Each gripper has two opposed fingers, so 2,000 a year. Heights are from the ball line, distances from the gripper's axis with the fingers closed. The finger slides outward by 2 mm on two rows of six 1.5 mm balls, 2.85 either side of its middle, in a guide channel 6.4 wide with its floor at -1.5. Plates 0.3 thick close the rows at both ends of the finger; their 0.6 mm rivets go in at (0, 1.5) and (±1.2, 0). With its rivet heads each plate takes 0.6, and open fingers must stay within 15.2. From below, a lever tip 2.95 across and 1.6 thick enters at 6.5, reaches up to 1.0 and pushes. Customers' jaws need a face 5 wide at 5.6 and two M2.5 threads, 5.7 apart, the outer one 3 from the tip. The load is 28 N midway between them, 180 times a minute.

Balls need hard races, so the finger is stainless 420, milled from flat bar, hardened, and ground in its races. Each race is a gothic arch of 0.79 mm radius, which touches a ball at two points, 45 degrees up and down, and so holds the finger in every direction but its travel.

The slide runs from 0.9 to 11.7. Inward, that leaves 0.6 mm between the two fingers' rivet heads. Outward, an open finger reaches 14.3. It is 10.8 mm long, so six balls have room to roll.

The post is 5 by 4 mm and 14.8 mm high. At its root, between two grinding reliefs, 28 × 6.45 / (5 × 3.6² / 6) = 17 MPa.

The pocket for the lever is 3 mm along the travel, 3.2 mm across and 2.6 mm deep. It leaves only 0.46 mm of steel behind each race, which is the finger's thinnest place.

The part in build123d (millimetres):

```python
"""Finger."""

import math
from collections import namedtuple
from build123d import *

Tapped = namedtuple("Tapped", "d depth mouth")
POINT = 140  # carbide drills
EDGE = 0.3
PIVOT_Y = 7.5
TRAVEL = 2
TIP_D = 3
GUIDE_L = 29
BALL_D = 1.5
BALL_X = 2.85
ARCH_R, CONTACT, PRELOAD = 0.79, 45, 0.002  # gothic arches; the balls are picked by gauge to be tight in them
ARCH_OFFSET = ARCH_R - (BALL_D - PRELOAD) / 2
RACE_ROOT, RACE_DEEP = 0.5, 0.79  # grease groove at the point of each arch
FINGER_W, FINGER_T, CLOSED_GAP, FINGER_TOP = 5, 4, 11.2, 14.8
SLIDE_FROM, SLIDE_TO, SLIDE_LOW, SLIDE_TOP = 0.9, 11.7, -1.2, 2.5
FINGER_TAP, FINGER_HOLE_END, FINGER_HOLE_PITCH = Tapped(2.5, FINGER_T, 3.1), 3, 5.7
FINGER_HOLES = (FINGER_TOP - FINGER_HOLE_END, FINGER_TOP - FINGER_HOLE_END - FINGER_HOLE_PITCH)
NICK_W, NICK_DEEP = 0.5, 0.2  # grinding relief at the root
POCKET_Y, POCKET_W, POCKET_DEEP, POCKET_R = PIVOT_Y - TRAVEL / 2, 3.2, 2.6, 0.8
RIVETS = [(0, 1.5), (-1.2, 0), (1.2, 0)]
RIVET_D = 0.6
RIVET_HOLE_DEEP = 2


def point_length(d):
    return d / 2 / math.tan(math.radians(POINT / 2))


def front(y):
    """A face that looks toward -y; places on it are (x, z)."""
    return Plane((0, y, 0), x_dir=(1, 0, 0), z_dir=(0, -1, 0))


def turned(*steps):
    """Half section of a round shape, from (diameter, z) along its outline."""
    with BuildSketch(Plane.XZ) as half:
        ends = [(0, z) for d, z in (steps[-1], steps[0]) if d]
        with BuildLine():
            Polyline(*[(d / 2, z) for d, z in steps], *ends, close=True)
        make_face()
    return half.sketch


def drilled(d, depth):
    return turned((d, 0), (d, -depth), (0, -depth - point_length(d)))


def holes(section, face, places):
    """Sinks a hole of that half section into the part in hand, at each place on the face."""
    tool = Solid.revolve(section.face(), 360, Axis.Z)
    with Locations(*[face.location * Location(place) for place in places]):
        add(tool, mode=Mode.SUBTRACT)


def race_section():
    """The two gothic arches about a row of balls: four arcs, each of which touches the balls at one point."""
    with BuildSketch() as race:
        Circle(BALL_D)
        for centre in PolarLocations(ARCH_OFFSET, 4, CONTACT):
            with Locations(centre):
                Circle(ARCH_R, mode=Mode.INTERSECT)
        SlotOverall(2 * RACE_DEEP, 2 * RACE_ROOT)
    return race.sketch


GRIP_FACE, BACK_FACE = CLOSED_GAP / 2, CLOSED_GAP / 2 + FINGER_T


def finger_outline():
    with BuildSketch() as outline:
        with Locations((0, GRIP_FACE)):
            Rectangle(FINGER_W, FINGER_T, align=(Align.CENTER, Align.MIN))
        chamfer(outline.vertices(), EDGE)
    return outline.sketch


def slide_outline():
    with BuildSketch() as outline:
        with Locations((0, SLIDE_FROM)):
            Rectangle(FINGER_W, SLIDE_TO - SLIDE_FROM, align=(Align.CENTER, Align.MIN))
    return outline.sketch


race = race_section()
with BuildPart() as finger:
    extrude(finger_outline(), FINGER_TOP)
    chamfer(finger.edges().group_by(Axis.Z)[-1], EDGE)
    for height in (SLIDE_TOP, SLIDE_LOW):
        extrude(slide_outline(), height)
    with Locations((0, GRIP_FACE, SLIDE_TOP), (0, BACK_FACE, SLIDE_TOP)):
        Box(FINGER_W, 2 * NICK_DEEP, NICK_W, align=(Align.CENTER, Align.CENTER, Align.MIN), mode=Mode.SUBTRACT)
    # races, and the pocket for the lever's tip
    with BuildSketch(Plane.XZ):
        with Locations((-BALL_X, 0), (BALL_X, 0)):
            add(race)
    extrude(amount=-GUIDE_L, mode=Mode.SUBTRACT)
    with BuildSketch(Plane.XY.offset(SLIDE_LOW)):
        with Locations((0, POCKET_Y)):
            RectangleRounded(POCKET_W, TIP_D, POCKET_R)
    extrude(amount=POCKET_DEEP, mode=Mode.SUBTRACT)
    chamfer(finger.faces().sort_by(Axis.Z)[0].inner_wires()[0].edges(), EDGE)
    d, through, mouth = FINGER_TAP
    sink = (mouth - d) / 2
    holes(turned((mouth, 0), (d, -sink), (d, sink - through), (mouth, -through)), front(GRIP_FACE), [(0, z) for z in FINGER_HOLES])
    for end in (front(SLIDE_FROM), Plane((0, SLIDE_TO, 0), x_dir=(-1, 0, 0), z_dir=(0, 1, 0))):
        holes(drilled(RIVET_D, RIVET_HOLE_DEEP), end, RIVETS)

result = finger.part
```
